- Job: upper housing of a dog ball launcher, round the ball outlet and the presence sensor's lens.
- Datum: floor, body centre; mm; −y is forward. The barrel's axis starts at y −5, z 130 and rises 25° forward.
- Outer surface at heights 80/160/240: half width 119/109/96, front 134/116/75, rear 128/111/86.
- Lower shell: joint at z 110/149/174/189 for y −128/−64/0/104. Its lip stands 3 high, 2.2 inside the surface.
- Funnel: its skirt is upright, 1.4 thick and 10.45 inside the surface at z 233, both measured square to the surface. Measured level, the 10.45 is 10.6 at the sides, 11.1 at the rear and 12.5 in front. The skirt ends at z 227 and must be carried there. Four screws draw the funnel down to the lower shell, so that its skirt also holds this part down.
- Outlet ring on the barrel's axis: tube 58, side pads 60 across, flange 76.
- Lens: flange 14, 49 above the barrel's axis and 113 along it. Two snap legs at its sides, 10.5 across; it must not turn.
- Forepaws press 150 N on the top edge, at y −73.
- Dogs lick and chew it. Yearly need: 50,000.

Paws and teeth meet the top edge, so it is a smooth hollow roll that rises about 1.3 mm above z 233 and turns down inside. A wall of 2 mm carries the 150 N down to the lower shell. The roll stiffens the free edge above the outlet, where the wall is cut away.

Below the roll, a ledge 1.8 mm thick sticks out about 2.5 mm at z 227. The funnel's skirt stands on it with 0.3 mm of play a side.

The part is injection moulded in ABS, which gives a glossy, tough skin. Outlet and lens hole are both cored level from the front, although the barrel rises at 25°, so their slides move in one direction. The outlet's radius of 30.2 mm leaves the ring's pads 0.2 mm a side.

The lens sits on a flat pad square to the barrel. Two small lugs in its hole lie under the snap legs and keep them from turning.

The model, in FreeCAD:

```python
"""Upper shell."""

import FreeCAD as App
import Part
from FreeCAD import Vector
from math import atan2, cos, degrees, hypot, prod, radians, sin, tan

WALL = 2  # shells
THIN = 1.8  # ledge for the funnel
SKIN = [(0, 137, 135, 124, 3.8), (80, 134, 128, 119, 2.5), (160, 116, 111, 109, 2), (240, 75, 86, 96, 2)]
REAR_FULLNESS = 2.2
STATIONS = [120 + 7.5 * k for k in range(48)]  # degrees round the body
SEAM = [(-128, 110), (-64, 149), (0, 174), (104, 189)]  # y and height of the joint between the shells
EDGE_Z = 14
RIM_Z, RIM_WIDE, LEDGE_Z = 233, 10, 227  # inner edge of the rolled rim, and the ledge for the funnel
RIM_ROLL = [(0, -4), (0.5, -1.2), (2, 0.6), (5, 1.3), (8, 0.9), (RIM_WIDE, 0)]  # inset, height over RIM_Z
LAUNCH = 25  # degrees above the floor
THROAT_Y = -5
FOOT = Vector(0, THROAT_Y, 130)  # start of the barrel's axis
BARREL = App.Placement(FOOT, App.Rotation(Vector(1, 0, 0), 90 - LAUNCH))  # x across, y square to the path, z along it
OUTLET_R = 30.2
DOME_UP, DOME_SEAT, DOME_D, DOME_HOLE = 49, 113, 14, 10.8  # sensor lens, from the barrel's axis and along it
DOME_KEY_AT, DOME_KEY_W, DOME_KEY_DEEP = (6.2, -4.7), 6, 1  # a lug under each snap leg keeps the lens from turning: from the hole's axis, and behind the seat


def through(rows, at, column=1):
    """The smooth curve through a table's rows."""
    return sum(r[column] * prod((at - o[0]) / (r[0] - o[0]) for o in rows if o is not r) for r in rows)


def skin_radius(angle, z):
    c, s = cos(radians(angle)), sin(radians(angle))
    long, n = (through(SKIN, z, 1), through(SKIN, z, 4)) if s < 0 else (through(SKIN, z, 2), REAR_FULLNESS)
    return (abs(c / through(SKIN, z, 3)) ** n + abs(s / long) ** n) ** (-1 / n)


def skin_point(angle, z):
    r = skin_radius(angle, z)
    return Vector(r * cos(radians(angle)), r * sin(radians(angle)), z)


def seam_z(p):
    return through(SEAM, p.y)


def ring(level, inset=0, rise=0, lift=0):
    """Points round the body: on the skin at level + rise, set in by a wall of that thickness, then lifted straight up."""
    points = []
    for angle in STATIONS:
        z = EDGE_Z
        for _ in range(12):
            z = level(skin_point(angle, z)) if callable(level) else level
        z += rise
        normal = (skin_point(angle + 0.1, z) - skin_point(angle - 0.1, z)).cross(skin_point(angle, z + 1) - skin_point(angle, z - 1))
        normal.normalize()
        level_part = Vector(normal.x, normal.y, 0)
        points.append(skin_point(angle, z) - level_part * (inset / level_part.Length ** 2) + Vector(0, 0, lift))
    return points


def wall(low, high, inset=0, steps=6):
    """Rings up the skin from one level to another."""
    height = lambda level, p: level(p) if callable(level) else level
    return [ring(lambda p: height(low, p) * (1 - k / steps) + height(high, p) * k / steps, inset) for k in range(steps + 1)]


def closed_spline(points):
    curve = Part.BSplineCurve()
    curve.interpolate(Points=points, PeriodicFlag=True, Parameters=[float(k) for k in range(len(points) + 1)])
    return curve


def lofted(*bands, closed=False):
    """A solid lofted smoothly through each list of rings, and straight from one list to the next; its ends are flat, or it closes on itself."""
    curves = [[closed_spline(r) for r in band] for band in bands]
    following = curves[1:] + (curves[:1] if closed else [])
    steps = [[a[-1], b[0]] for a, b in zip(curves, following) if (a[-1].StartPoint - b[0].StartPoint).Length > 1e-6]
    faces = []
    for band in curves:
        if len(band) > 2:
            faces += Part.makeLoft([Part.Wire(c.toShape()) for c in band], False, False, False, 8).Faces
    faces += [band[0].makeRuledSurface(band[1]).toShape() for band in curves + steps if len(band) == 2]
    if not closed:
        faces += [Part.Face(Part.Wire(c.toShape())) for c in (curves[0][0], curves[-1][-1])]
    skin = Part.makeCompound(faces)
    skin.sewShape()
    solid = Part.Solid(skin.Shells[0])
    if solid.Volume < 0:
        solid.reverse()
    return solid


def on_skin(x, up):
    """How far along the barrel a line beside its axis leaves the skin."""
    along = 110
    for _ in range(20):
        p = BARREL.multVec(Vector(x, up, along))
        along += 0.8 * (skin_radius(degrees(atan2(p.y, p.x)), p.z) - hypot(p.x, p.y))
    return along


def post(d, z0, z1, draft):
    """A round boss or hole, d across at z0, that narrows toward z1."""
    long = abs(z1 - z0)
    return Part.makeCone(d / 2, d / 2 - long * tan(radians(draft)), long, Vector(0, 0, z0), Vector(0, 0, z1 - z0))


def slab(w, h, z0, z1, draft):
    """A block or pocket, w by h at z0, that narrows toward z1."""
    less = abs(z1 - z0) * tan(radians(draft))
    outlines = []
    for z, inset in ((z0, 0), (z1, less)):
        x, y = w / 2 - inset, h / 2 - inset
        outlines.append(Part.makePolygon([Vector(-x, -y, z), Vector(x, -y, z), Vector(x, y, z), Vector(-x, y, z), Vector(-x, -y, z)]))
    return Part.makeLoft(outlines, True, True)


def both_sides(*places):
    return [(side * p[0], p[1]) for p in places for side in (-1, 1)]


def polar(r, angle):
    return r * cos(radians(angle)), r * sin(radians(angle))


DOME_BORE = App.Placement(BARREL.multVec(Vector(0, DOME_UP, DOME_SEAT - WALL / 2)), App.Rotation(Vector(1, 0, 0), 90))


def dome_keys():
    """Two lugs in the hole for the lens, which hold its snap legs at the sides, where their barbs catch."""
    keys = []
    for x, y in both_sides(DOME_KEY_AT):
        place = DOME_BORE * App.Placement(Vector(x, y, 0), App.Rotation())
        keys.append(slab(DOME_KEY_W, DOME_KEY_W, -8, 4, draft=3).transformed(place.toMatrix()))
    front = Part.makeBox(100, 100, 100, Vector(-50, DOME_UP - 50, DOME_SEAT - DOME_KEY_DEEP))
    front = front.transformed(BARREL.toMatrix())
    return [key.cut(front) for key in keys]


def outlet_holes():
    """The outlet and the hole for the lens, both cored level from the front."""
    mouth = [BARREL.multVec(p) for p in ring_circle(OUTLET_R, -WALL / 2)]
    middle = sum(p.z for p in mouth) / len(mouth)
    outlet = lofted([[Vector(p.x * grow, y, middle + (p.z - middle) * grow) for p in mouth] for y, grow in ((-88, 0.99), (-170, 1.05))])
    bore = post(DOME_HOLE - 0.2, -7, 85, -1).transformed(DOME_BORE.toMatrix())
    for key in dome_keys():
        bore = bore.cut(key)
    return outlet, bore


def make_upper_shell():
    roll_z = RIM_Z + RIM_ROLL[0][1]
    outside = wall(seam_z, roll_z)
    roll = [ring(RIM_Z + z, inset) for inset, z in RIM_ROLL]
    rim = lambda inset, z: ring(RIM_Z, inset, lift=z - RIM_Z)
    ledge = [[rim(RIM_WIDE + 0.15, LEDGE_Z)], [rim(RIM_WIDE + 2.6, LEDGE_Z)], [rim(RIM_WIDE + 2.5, LEDGE_Z - THIN)], [rim(RIM_WIDE - 1.5, LEDGE_Z - THIN)]]
    under_roll = [rim(RIM_WIDE - 1.75, RIM_Z - 1.4), ring(RIM_Z - 0.7, 5.2), ring(RIM_Z - 1.2, 3.2), ring(RIM_Z - 2.4, 2.3), ring(roll_z, WALL)]
    shell = lofted(outside, roll, *ledge, under_roll, wall(seam_z, roll_z, WALL)[::-1], closed=True)
    # seat of the sensor lens
    seat = (BARREL * App.Placement(Vector(0, DOME_UP, 0), App.Rotation())).toMatrix()
    shell = shell.fuse(post(DOME_D + 0.6, DOME_SEAT - WALL, DOME_SEAT, 3).transformed(seat))
    shell = shell.cut(post(DOME_D + 0.6, DOME_SEAT, DOME_SEAT + 4, -3).transformed(seat))
    for hole in outlet_holes():
        shell = shell.cut(hole)
    return shell


def ring_circle(r, proud=0):
    """A circle round the barrel, in the barrel's frame, laid on the skin."""
    return [Vector(*polar(r, a), on_skin(*polar(r, a)) + proud) for a in range(45, 405, 15)]


result = make_upper_shell()
Part.show(result)
```
